This strip finishes the right-hand end of a bedside cabinet's top and takes the knocks there. Take the top's front right corner as zero.

The strip covers the end of a 22 mm thick board. The board's end face lies 10 mm inside the finished outline and runs from 10 mm to 356 mm behind the front. At the corner the strip meets a front strip, also 10 mm thick, whose end is cut at 45°. At the rear it ends flush with the board. A 1 mm decorative sheet is glued over board and strips together, then trimmed at the outline.

The strip has to match lacquered walnut furniture in colour and grain. Hands pass along its lower edge whenever the cabinet is moved. Yearly need: 2,000.

Solid walnut matches the furniture and can be knocked without showing a core, which a veneer tape could not.

The strip fills the 10 mm between board and outline and is 22 mm high, so the decorative sheet lies flat across the joint. It is 356 mm long on the show face. The front end is mitred at 45° to meet its neighbour, so no end grain shows at the corner. The rear end is sawn square.

Only the lower outer edge has a chamfer, 1 mm, for the hands. The upper edge stays sharp because the sheet must be supported right to the outline.

It is cut from planed strip with the grain along its length and glued on slightly oversize. It is then routed to size with the rest of the top.

The part in CadQuery (millimetres):

```python
"""Top edging right.

The origin is halfway along the show face, at its lower edge; x runs to the rear, y into the top, z up.
The top's front right corner is at x = -178, y = 0.
"""

import cadquery as cq

DEPTH = 356
EASE = 1  # eased edges
CORE_T = 22
TOP_EDGING_T = 10
length = DEPTH
start = True
end = False

result = (
    cq.Workplane("XY")
    .polyline([
        (-length / 2, 0),
        (length / 2, 0),
        (length / 2 - end * TOP_EDGING_T, TOP_EDGING_T),
        (-length / 2 + start * TOP_EDGING_T, TOP_EDGING_T),
    ])
    .close()
    .extrude(CORE_T)
    .edges("<Y and <Z")
    .chamfer(EASE)
)
```
